- Trigger contact of a power module: a slip-on receptacle outside, a soldered lead inside, 0.15 A.
- Datum: centre of a slot 2.2 × 0.8 mm (long side along x), on top of a plastic shelf 2.5 mm thick.
- Must hold itself in that slot until epoxy is poured, to 4 mm above the shelf.
- Lid: underside 7.2 mm and top 9 mm above the shelf, with a slot 3.4 × 1.4 mm. A rib under it, 1.2 mm thick, runs along y at x 7 and reaches down to 2.5 mm above the shelf.
- Outside: blade 2.8 × 0.8 mm to IEC 61210, with 7 mm free.
- Housing end wall at x −1.7; a side wall may stand 1 mm away at +y. A second tab stands 3.9 mm off in y.
- The shelf ends at x 2.6; the lead comes from +x, and its hot joint must stay clear of plastic.
- 200,000 a year.

Everything follows from one 0.8 mm brass strip, the thickness that the blade standard asks for, stamped and tinned.

The tang has two barbs a side, 2.5 mm across in the 2.2 mm slot, so it bites as it is pushed home. The body above stays within 1.4 mm of the axis toward the end wall. On the other side it widens to 2.6 mm and forms a shoulder 0.3 mm under the lid, which keeps the blade from being drawn out.

The solder lug, 2 mm high, runs out past the shelf and then turns 35° away from the side wall for 4.5 mm. Its tip is 5 mm beyond the shelf, clear of plastic while it is soldered, and the epoxy covers it by 2 mm, except under the lid's rib, which comes down to 0.5 mm above the lug. The solder must stay below that rib.

The blade ends 16 mm above the shelf, with a 1.2 mm detent hole and a bevelled tip. It is weak sideways: the lid's slot leaves it 0.3 mm of play a side, so it bends from the shoulder, 9.1 mm below the tip. For half-hard brass, with a yield strength of 360 MPa, I estimate yield at 2.8 × 0.8² / 6 × 360 / 9.1 = 12 N at the tip, to be tested.

The model, in FreeCAD:

```python
"""Control tab. The slot's centre is at x = y = 0 and the top of the shelf at z = 15."""

from math import cos, radians, sin, tan

import FreeCAD as App
import Part
from FreeCAD import Vector

STACK_PLAY = 0.3
LEDGE_Z = 15
SHELF_T = 2.5
DECK_Z = 24
LID_WALL = 1.8
TAB_W, TAB_T, TAB_L, TAB_LEAD = 2.8, 0.8, 7, 0.6
BEVEL_T, BEVEL_L = 0.23, 0.75  # coined on both faces of the tip
TAB_TOP_Z = DECK_Z + TAB_L
DETENT_D, DETENT_Z = 1.2, TAB_TOP_Z - 1.7
TANG_W, TANG_BARB, TANG_BARB_L = 2.2, 0.15, 0.9  # two barbs a side bite into the slot
SHOULDER_X, LUG_X, LUG_H = 2.6, 4, 2
LUG_L, LUG_ANGLE, LUG_BEND_R = 4.5, 35, 1.2  # turns the solder joint away from wall and shelf
LUG_WAY = Vector(cos(radians(LUG_ANGLE)), -sin(radians(LUG_ANGLE)), 0)
LUG_TIP = Vector(LUG_X, 0, 0) + LUG_WAY * LUG_L
CREST_X, GULLET_X = TANG_W / 2 + TANG_BARB, TANG_W / 2 - TANG_BARB
TANG_Z = LEDGE_Z - SHELF_T
TANG_SIDE = [
    (GULLET_X, TANG_Z), (CREST_X, TANG_Z + TANG_BARB_L), (GULLET_X, TANG_Z + TANG_BARB_L),
    (CREST_X, TANG_Z + 2 * TANG_BARB_L), (TANG_W / 2, TANG_Z + 2 * TANG_BARB_L), (TANG_W / 2, LEDGE_Z)]
SHOULDER_Z = DECK_Z - LID_WALL - STACK_PLAY
TAB_OUTLINE = [
    *TANG_SIDE, (SHOULDER_X, LEDGE_Z),
    (SHOULDER_X, SHOULDER_Z), (TAB_W / 2, SHOULDER_Z), (TAB_W / 2, TAB_TOP_Z - TAB_LEAD),
    (TAB_W / 2 - TAB_LEAD, TAB_TOP_Z), (TAB_LEAD - TAB_W / 2, TAB_TOP_Z), (-TAB_W / 2, TAB_TOP_Z - TAB_LEAD),
    (-TAB_W / 2, LEDGE_Z), *[(-x, z) for x, z in reversed(TANG_SIDE)]]


def prism(points, direction):
    """Extrude the closed polygon through the points."""
    return Part.Face(Part.makePolygon(points + points[:1])).extrude(direction)


tab = prism([Vector(x, -TAB_T / 2, z) for x, z in TAB_OUTLINE], Vector(0, TAB_T, 0))
tab = tab.cut(Part.makeCylinder(DETENT_D / 2, 2 * TAB_T, Vector(0, -TAB_T, DETENT_Z), Vector(0, 1, 0)))
for side in (-1, 1):
    face_y = side * TAB_T / 2
    bevel = prism([
        Vector(-TAB_W, face_y, TAB_TOP_Z),
        Vector(-TAB_W, face_y - side * BEVEL_T, TAB_TOP_Z),
        Vector(-TAB_W, face_y, TAB_TOP_Z - BEVEL_L)], Vector(2 * TAB_W, 0, 0))
    tab = tab.cut(bevel)

# Solder lug
bend_r = LUG_BEND_R + TAB_T / 2
bend_centre = Vector(LUG_X - bend_r * tan(radians(LUG_ANGLE / 2)), -bend_r, 0)


def on_bend(radius, angle):
    """Point of the bend, with the angle counted from its start."""
    return bend_centre + Vector(sin(radians(angle)), cos(radians(angle)), 0) * radius


outer_r = LUG_BEND_R + TAB_T
outer = [on_bend(outer_r, a) for a in (0, LUG_ANGLE / 2, LUG_ANGLE)]
inner = [on_bend(LUG_BEND_R, a) for a in (LUG_ANGLE, LUG_ANGLE / 2, 0)]
half_t = Vector(-LUG_WAY.y, LUG_WAY.x, 0) * (TAB_T / 2)
root_outer, root_inner = Vector(0, TAB_T / 2, 0), Vector(0, -TAB_T / 2, 0)
tip_outer, tip_inner = LUG_TIP + half_t, LUG_TIP - half_t
lug_outline = Part.Wire([
    Part.LineSegment(root_outer, outer[0]).toShape(),
    Part.Arc(*outer).toShape(),
    Part.LineSegment(outer[-1], tip_outer).toShape(),
    Part.LineSegment(tip_outer, tip_inner).toShape(),
    Part.LineSegment(tip_inner, inner[0]).toShape(),
    Part.Arc(*inner).toShape(),
    Part.LineSegment(inner[-1], root_inner).toShape(),
    Part.LineSegment(root_inner, root_outer).toShape()])
lug = Part.Face(lug_outline).extrude(Vector(0, 0, LUG_H))
lug.translate(Vector(0, 0, LEDGE_Z))

result = tab.fuse(lug).removeSplitter()
Part.show(result)
```
